A cleaning robot charges through two contacts on its nose, one above the other. One piece must fit both places.
- The nose wall is plastic, 2.5 mm thick, leans 6.5 degrees, and has an outside radius of 166 mm at the lower contact and 164.5 at the upper.
- Sprung dock pins touch on the centreline, 36 and 49 mm above the floor. They may land 1 mm high or low and 10 mm to either side.
- 24 V, 0.5 A. A lead is soldered on behind the wall, about 16 mm from the centreline.
- Damp air, dust, and a rubbing pin at every docking.
- It must stay on without any part that could work loose.
- 120,000 a year.

At 120,000 a year a strip that a press blanks and bends in one pass is the cheapest contact, and brass C260 takes the bends and the solder. Nickel plating keeps the face from tarnishing in damp air.

The face is 3 mm high, so a pin 1 mm off still lands on it. It is bowed to R164, close enough to both wall radii for one piece to serve twice. The bow reaches 14.9 mm to each side, past the 10 mm of docking error. With 0.91 mm of thickness the section is 2.7 mm², and 0.5 A makes only 0.18 A/mm².

At each end the strip turns back on an inside radius of 1.1 mm and becomes a tab that passes the wall. The tabs are folded toward each other behind it, from 4.4 mm behind the crown. They hold the strip without screws, and their backs are the place for the lead.

The model, in CadQuery:

```python
"""Nose strip. As fitted, with its tabs folded behind the bumper's wall."""

from math import cos, pi, radians, sin
import cadquery as cq

STRIP_W = 3
STRIP_T = 0.91
STRIP_BEND = 1.1
STRIP_R = 164
STRIP_ARC = 10.4
STRIP_FLAT = 1.2
STRIP_TAB = 6
STRIP_FOLD, STRIP_FOLD_R = 4.4, 0.4  # its tabs are folded this far behind its crown


def polar(r, angle, x=0, y=0):
    return x + r * cos(radians(angle)), y + r * sin(radians(angle))


STRIP_END = polar(STRIP_FLAT, STRIP_ARC / 2, *polar(STRIP_R, STRIP_ARC / 2 - 90, 0, STRIP_R))
STRIP_CORNER = polar(STRIP_BEND, STRIP_ARC / 2 + 90, *STRIP_END)  # the centre of a tab's bend

x = STRIP_CORNER[0] + STRIP_BEND - STRIP_FOLD_R
rest = STRIP_CORNER[1] + STRIP_TAB - STRIP_FOLD - pi / 2 * (STRIP_FOLD_R + STRIP_T / 2)


def half(t):
    """The points of the right half, from the crown's end to the tab's tip, at depth t in the strip."""
    crown = polar(STRIP_R + t, STRIP_ARC / 2 - 90, 0, STRIP_R)
    bend = [polar(STRIP_BEND + t, a, *STRIP_CORNER) for a in (STRIP_ARC / 2 - 90, -45, 0)]
    fold = [polar(STRIP_FOLD_R + t, a, x, STRIP_FOLD) for a in (0, 45, 90)]
    return [crown, *bend, *fold, (x - rest, STRIP_FOLD + STRIP_FOLD_R + t)]


def flip(points):
    return [(-px, py) for px, py in points]


def follow(wire, points):
    """Draws on from the first point: a line, an arc, a line, an arc and a line."""
    _, a0, a1, a2, b0, b1, b2, end = points
    return wire.lineTo(*a0).threePointArc(a1, a2).lineTo(*b0).threePointArc(b1, b2).lineTo(*end)


# A charging contact: a bowed face and two tabs. The origin lies at the back of its crown.
inner, outer = half(0), half(STRIP_T)
profile = cq.Workplane("XY").moveTo(*flip(inner)[0]).threePointArc((0, 0), inner[0])
profile = follow(profile, inner).lineTo(*outer[-1])
profile = follow(profile, outer[::-1]).threePointArc((0, -STRIP_T), flip(outer)[0])
profile = follow(profile, flip(outer)).lineTo(*flip(inner)[-1])
profile = follow(profile, flip(inner)[::-1]).close()

result = profile.extrude(STRIP_W)
```
